This part joins the fourth axis of a 50 kg robot arm to its wrist and lets two drive shafts, one inside the other, pass through; 300 a year are needed. Measured forwards from the reducer's output face, which is 130 mm across and has twelve M8 screws coming through it on a 108 mm circle and a 6 mm dowel at radius 54, the wrist's face lies at 564 mm, with ten M6 threads on a 108 mm circle, a 6 mm dowel at radius 52 and a centring flange 84 mm across that reaches 20 mm back. The outer shaft is 31 mm thick and has a 30 x 42 x 7 bearing from 499 to 506 mm; the load's centre is 1,106 mm ahead, a runaway against an end stop bends the part with up to 3,500 N m at the reducer, and its weight counts against the payload. The fourth axis is set to zero by a gauge with two pins: one goes into the housing behind, the other into a 6 mm hole on top of this part, 23 mm ahead.

Weight this far out loads the joints behind it, so the forearm is A356, sand cast round one core and machined from both ends.

The middle is a tube of 96 mm with a 7 mm wall. It can't be much thicker in front: the M6 heads, 10 mm across on a 108 mm circle, come within 1 mm of it. Where the tube begins, 161 mm ahead of the reducer, the stop still brings about 3,000 N m. Over a section modulus of 40,600 mm³ that is 74 N/mm², against about 165 for A356 in the T6 temper.

Toward the reducer the tube widens in a cone to a 142 mm hub, which gives the M8 threads their metal. The front flange is 14 mm thick. Behind it an inner web holds the shaft's bearing. Both dowels stand in slots that point at the centre, so the pilots alone locate the part. Two bosses on top have M8 threads.

The part in CadQuery (millimetres):

```python
"""Forearm. -y is forwards and +z is up; its axis lies at z = 150, and the reducer's output face at y = -259."""

import math
import cadquery as cq

PITCH = {6: 1, 8: 1.25}  # ISO 261, coarse
CLEARANCE = {6: 6.6, 8: 9}  # ISO 273, medium
SMALL_ROUND = 2  # on cast lugs and bosses, and at the root of a cast flange
STOCK = 3  # on the faces of a casting that are machined
DOWEL_PLAY, DOWEL_TRAVEL = 0.04, 1  # of a clocking pin in its slot, across and along
EDGE_BREAK = 0.3
RING_PLAY = 0.02  # one ring of a ball bearing is pressed, and the other slides into its place

J4_OFFSET = 150
FOREARM_LENGTH = 1025
FOREARM_BACK, FOREARM_R, FOREARM_WALL, FOREARM_HUB_R = -255, 48, 7, 71
FOREARM_CONE = (-322, -420)  # y
FOREARM_BOSSES, FOREARM_BOSS_TOP = (-430, -672), 67
OUTPUT_FACE = -259
CARRIER_D = 130
NECK_JOINT, NECK_R, NECK_FLANGE = 202, 60, 14
FOREARM_FRONT = NECK_JOINT - FOREARM_LENGTH
DOWEL_D, DOWEL_LENGTH = 6, 16
BEARING_6806 = (30, 42, 7)
CARTRIDGE_FLANGE = (84, 20)
CARTRIDGE_ROOM = 26
STEADY_WEB = (256, 271)
FOREARM_AXIS = cq.Plane.named("XY", origin=(0, 0, J4_OFFSET))  # along its y


def on_y(y, x=0, z=0, way=1):
    return cq.Plane((x, y, z), (1, 0, 0), (0, way, 0))


def on_z(z, x=0, y=0, way=1):
    return cq.Plane((x, y, z), (1, 0, 0), (0, 0, way))


def polar(radius, angle):
    return radius * math.cos(math.radians(angle)), radius * math.sin(math.radians(angle))


def ring(circle, count, first=0):
    return [polar(circle / 2, first + k * 360 / count) for k in range(count)]


def rectangle(u0, u1, v0, v1):
    return (u0, v0), (u1, v0), (u1, v1), (u0, v1)


def outline(points):
    """A closed wire through points. A third number in a point is the radius of that corner."""
    wire = cq.Wire.makePolygon([cq.Vector(p[0], p[1], 0) for p in points], close=True)
    for point in points:
        if len(point) > 2:
            corner = cq.Vector(point[0], point[1], 0)
            vertex = min(wire.Vertices(), key=lambda v: (v.Center() - corner).Length)
            wire = wire.fillet2D(point[2], [vertex])
    return wire


def spin(plane, profile):
    """Revolves a profile of (radius, height) about the plane's y."""
    return (
        cq.Workplane(plane)
        .add(outline(profile).moved(plane.location))
        .toPending()
        .revolve(360, (0, 0, 0), (0, 1, 0))
    )


def bore(y, way, d, depth, lead=0.8):
    """A machined bore that goes into a face, with a lead-in at its mouth."""
    r = d / 2
    return spin(FOREARM_AXIS, [(0, y), (0, y - way * depth), (r, y - way * depth), (r, y - way * lead), (r + lead, y)])


def holes(plane, spots, d, depth):
    """Equal holes that go into a face, against its normal."""
    return cq.Workplane(plane).pushPoints(spots).circle(d / 2).extrude(-depth)


def dowel_slot(plane):
    """A milled slot along x that goes into a face, with a lead-in at its mouth."""
    width, depth = DOWEL_D + DOWEL_PLAY, DOWEL_LENGTH / 2 + 1
    length = width + DOWEL_TRAVEL
    mouth = (
        cq.Workplane("XY", origin=(0, 0, -EDGE_BREAK))
        .slot2D(length + 2 * EDGE_BREAK, width + 2 * EDGE_BREAK)
        .extrude(1)
        .faces("<Z").edges().chamfer(EDGE_BREAK)
    )
    throat = cq.Workplane("XY", origin=(0, 0, -EDGE_BREAK)).slot2D(length, width).extrude(EDGE_BREAK - depth)
    return cq.Workplane(obj=mouth.union(throat).val().moved(plane.location))


def forearm_skin():
    flange = FOREARM_FRONT + NECK_FLANGE
    skin = spin(FOREARM_AXIS, [
        (0, FOREARM_BACK), (FOREARM_HUB_R, FOREARM_BACK), (FOREARM_HUB_R, FOREARM_CONE[0], 4),
        (FOREARM_HUB_R - 6, FOREARM_CONE[0] - 5, 6), (FOREARM_R, FOREARM_CONE[1], 200),
        (FOREARM_R, flange + 1.5, SMALL_ROUND), (NECK_R, flange + 1), (NECK_R, FOREARM_FRONT), (0, FOREARM_FRONT),
    ])
    for y in FOREARM_BOSSES:
        boss = cq.Plane.named("XZ", origin=(0, y, J4_OFFSET))
        skin = skin.union(spin(boss, [(0, 40), (15, 40), (12, FOREARM_BOSS_TOP, 2), (0, FOREARM_BOSS_TOP)]))
    return skin


def forearm_rooms():
    inside, neck, steady = FOREARM_R - FOREARM_WALL, CARTRIDGE_FLANGE[0] / 2 - 4, BEARING_6806[1] / 2 - STOCK
    front, back = (y - FOREARM_LENGTH for y in STEADY_WEB)
    return spin(FOREARM_AXIS, [
        (0, FOREARM_BACK + 15), (44, FOREARM_BACK + 15), (44, FOREARM_BACK - 28),
        (FOREARM_HUB_R - 11, FOREARM_BACK - 44, 8), (FOREARM_HUB_R - 11, FOREARM_CONE[0] + 6, 8),
        (inside, FOREARM_CONE[1], 200), (inside, back, 6), (steady, back), (steady, front),
        (neck, front, 6), (neck, FOREARM_FRONT - 25), (0, FOREARM_FRONT - 25),
    ])


flange = FOREARM_FRONT + NECK_FLANGE
forearm = forearm_skin().cut(forearm_rooms())
forearm = forearm.cut(spin(FOREARM_AXIS, rectangle(FOREARM_R + 0.5, 70, flange, flange + 4)))  # seat of the screws' heads

# recess, pilot and steady
forearm = (
    forearm
    .cut(bore(FOREARM_BACK, 1, CARRIER_D, FOREARM_BACK - OUTPUT_FACE))
    .cut(bore(FOREARM_FRONT, -1, CARTRIDGE_FLANGE[0], CARTRIDGE_ROOM))
    .cut(bore(STEADY_WEB[0] - FOREARM_LENGTH, -1, BEARING_6806[1] + RING_PLAY, STEADY_WEB[1] - STEADY_WEB[0], 1.5))
)

# output: tapped M8
output, output_spots = on_y(OUTPUT_FACE, z=J4_OFFSET), ring(108, 12, 15)
output_depth = 80 - 63 + 2 * PITCH[8]
forearm = (
    forearm
    .cut(holes(output, output_spots, 8, output_depth))
    .cut(holes(output, output_spots, 6.8, output_depth + 2 * PITCH[8]))
)

# screws of the neck
forearm = forearm.cut(holes(on_y(flange, z=J4_OFFSET), ring(108, 10, 18), CLEARANCE[6], NECK_FLANGE))

# bosses: tapped M8
bosses, boss_spots = on_z(J4_OFFSET + FOREARM_BOSS_TOP), [(0, y) for y in FOREARM_BOSSES]
forearm = (
    forearm
    .cut(holes(bosses, boss_spots, 8, 12))
    .cut(holes(bosses, boss_spots, 6.8, 12 + 2 * PITCH[8]))
)

# zero: reamed
zero = on_z(J4_OFFSET + FOREARM_HUB_R, y=-282)
forearm = forearm.cut(holes(zero, [(0, 0)], 6, 8)).cut(holes(zero, [(0, 0)], 5.8, 8 + 1.5))

# slots of the clocking pins, which point at the axis
forearm = (
    forearm
    .cut(dowel_slot(cq.Plane((0, OUTPUT_FACE, J4_OFFSET + 54), (0, 0, 1), (0, 1, 0))))
    .cut(dowel_slot(on_y(FOREARM_FRONT, x=52, z=J4_OFFSET, way=-1)))
)

result = forearm
```
